An overload in a 125 A breaker has to be sensed by the warmth of a brass heater and turned into a push. The heater is an upright strip 10 wide, flat from 10 to 40 mm above the panel, and the sensing part may be welded to its front face. At 51.5 above the panel an M2.5 calibration screw, carried by this part, has to move 2.4 mm forward to trip. It must not get there at a rise of 63 K, estimated for 1.05 times the rating, and must at 102 K, estimated for 1.3 times. Steel magnet legs stand 13 apart round the heater, and an armature closes 2.3 in front of its face. The armature's two hammers rise to just below the screw, 9.6 apart and with 0.3 of side play each way, and the sensing part bends forward between them. The part itself carries no current.

A strip of TB20110 bimetal, welded over its lowest 5 mm, has 36 mm free up to the screw. At 1 mm thick it moves 20.8 × 10⁻⁶ × 36² / 1 = 0.027 mm/K. That is 1.7 mm at 63 K and 2.75 at 102 K, so the 2.4 mm trip point, at 90 K, lies between the two. At 1.5 mm thick it would move only 1.8 mm at 102 K and never trip.

The strip is 8.5 wide, which leaves 2.25 to each magnet leg but only 0.55 to each hammer. With the armature's side play taken up that is 0.25, so the strip must be welded on centre and upright to within that at the hammers. Its front face is 1.3 clear of the closed armature. The side that grows more lies against the heater, so it bends forward.

It is stamped flat. A collar 0.9 high gives the screw 1.9 mm of thread, about four turns.

CAD program (OpenSCAD, mm):

```openscad
// Bimetal. TB20110 (DIN 1715), with the side that grows against the heater; it carries no current. Its screw moves 0.027 mm a kelvin.
// z is the height above the panel; y runs forward from the breaker's middle, so the heater's front face is at y = -40.4.

$fn = 96;

RISER_U = 47.6;
HEATER_T = 2;
HEATER_R = 1.6;
HEATER_U = HEATER_T + 2 * HEATER_R - RISER_U;  // its back face
BIMETAL_U = HEATER_U + HEATER_T;
BIMETAL_T = 1;
BIMETAL_W = 8.5;
BIMETAL_H = [10.5, 55];
BIMETAL_R = 1;  // its corners
ADJUST_H = 51.5;
ADJUST_COLLAR = 0.9;
ADJUST_D = 2.5;
eps = 0.01;

// An XY profile stood up in XZ, from y = u to y = u + t.
module upright(u, t) {
    translate([0, u + t, 0])
        rotate([90, 0, 0])
            linear_extrude(t)
                children();
}

module strip() {
    offset(r = BIMETAL_R)
        translate([-BIMETAL_W / 2 + BIMETAL_R, BIMETAL_H[0] + BIMETAL_R])
            square([BIMETAL_W - 2 * BIMETAL_R, BIMETAL_H[1] - BIMETAL_H[0] - 2 * BIMETAL_R]);
}

difference() {
    union() {
        upright(BIMETAL_U, BIMETAL_T)
            strip();
        // collar
        upright(BIMETAL_U, BIMETAL_T + ADJUST_COLLAR)
            translate([0, ADJUST_H])
                circle(d = ADJUST_D + BIMETAL_T);
    }
    // tapped M2.5
    upright(BIMETAL_U - eps, BIMETAL_T + ADJUST_COLLAR + 2 * eps)
        translate([0, ADJUST_H])
            circle(d = ADJUST_D);
}
```
